The two arms of a van's rear axle run together at a ball joint under the frame, and a pair of these parts, one on each side, connects arms and ball. With the ball's centre as datum, each part's inner face lies 22 mm to the side, where an M12 bolt clamps it on the ball; the arm is a box section 80 high with 6 mm corners, whose inner face starts 37 to the side and 62 behind the ball and spreads outward at 17 degrees. The pair carries 4.7 kN fore and aft in braking, 3 kN up or down and 1.1 kN sideways, in road spray. We build 300 vans a year.

One bend of 17 degrees takes a flat plate from the ball's side to the arm's. I cut it by laser from 8 mm S355 and bend it on the brake, 40 mm behind the ball. The same piece turned over serves the other side.

Sideways load is the weak direction. From ball to arm is about 65 mm, so 1.1 kN gives 72 N m. If one plate took it all, its 64 x 8 section would see 105 MPa.

Behind the bend the plate is 64 high, on an arm of 80. That keeps it on the flat between the arm's rounded corners and leaves a ledge for a weld along both edges. It laps the arm by 110 mm, so the welds are long and lightly loaded. Its front end, 24 ahead of the ball, narrows to 40 and has rounded corners. The bolt's hole is 12.4. The part is tumbled, then coated with the welded axle.

The part in build123d (millimetres):

```python
"""Arm cheek."""

import math
from build123d import *

SLEEVE = (24, 12.4)
EYE_W = 44  # between the pair's inner faces, with the ball midway
ARM_ANGLE = 17
ARM_START = 25
CHEEK_T, CHEEK_H, CHEEK_BEND_Y, CHEEK_LAP = 8, 64, 40, 110
Z = Vector(0, 0, 1)
FAR = 4000


def polar(r, degrees):
    return (r * math.cos(math.radians(degrees)), r * math.sin(math.radians(degrees)))


def outline(points, plane=Plane.XY, radius=0):
    """A polygon on a plane. A point's third number, or else radius, rounds its corner."""
    if sum(a[0] * b[1] - b[0] * a[1] for a, b in zip(points, points[1:] + points[:1])) < 0:
        points = points[::-1]
    with BuildSketch(plane) as sketch:
        Polygon(*[p[:2] for p in points], align=None)
        for p in points:
            if r := p[2] if len(p) > 2 else radius:
                fillet(sketch.vertices().sort_by_distance((p[0], p[1], 0))[0], r)
    return sketch.sketch


def both_ways(half):
    """A whole outline from its upper half."""
    return half + [(p[0], -p[1], *p[2:]) for p in half[::-1] if p[1]]


def strip(line, t, r, plane=Plane.XY):
    """The section of a bent sheet: t thick to the left of a line, with bends of inner radius r."""
    points = [Vector(*p) for p in line]
    ways = [(b - a).normalized() for a, b in zip(points, points[1:])]
    near, far = [], []
    for p, before, after in zip(points, ways[:1] + ways, ways + ways[-1:]):
        turn = before.cross(after).Z
        q = p + Z.cross(before + after) * (t / (1 + before.dot(after)))
        radii = (0, 0) if abs(turn) < 1e-6 else (r + t, r) if turn > 0 else (r, r + t)
        near.append((p.X, p.Y, radii[0]))
        far.append((q.X, q.Y, radii[1]))
    return outline(near + far[::-1], plane)


ARM_WAY = Vector(*polar(1, 90 - ARM_ANGLE))

bend, half = Vector(EYE_W / 2, CHEEK_BEND_Y), CHEEK_H / 2
with BuildPart() as cheek:
    extrude(strip([tuple(bend + ARM_WAY * (ARM_START + CHEEK_LAP))[:2], tuple(bend)[:2], (bend.X, -24)], CHEEK_T, 18), amount=half, both=True)
    extrude(outline(both_ways([(-24, half - 12, 10), (10, half), (FAR, half)]), Plane.YZ), amount=100, mode=Mode.INTERSECT)
    Cylinder(SLEEVE[1] / 2, 200, rotation=(0, 90, 0), mode=Mode.SUBTRACT)

result = cheek.part
```
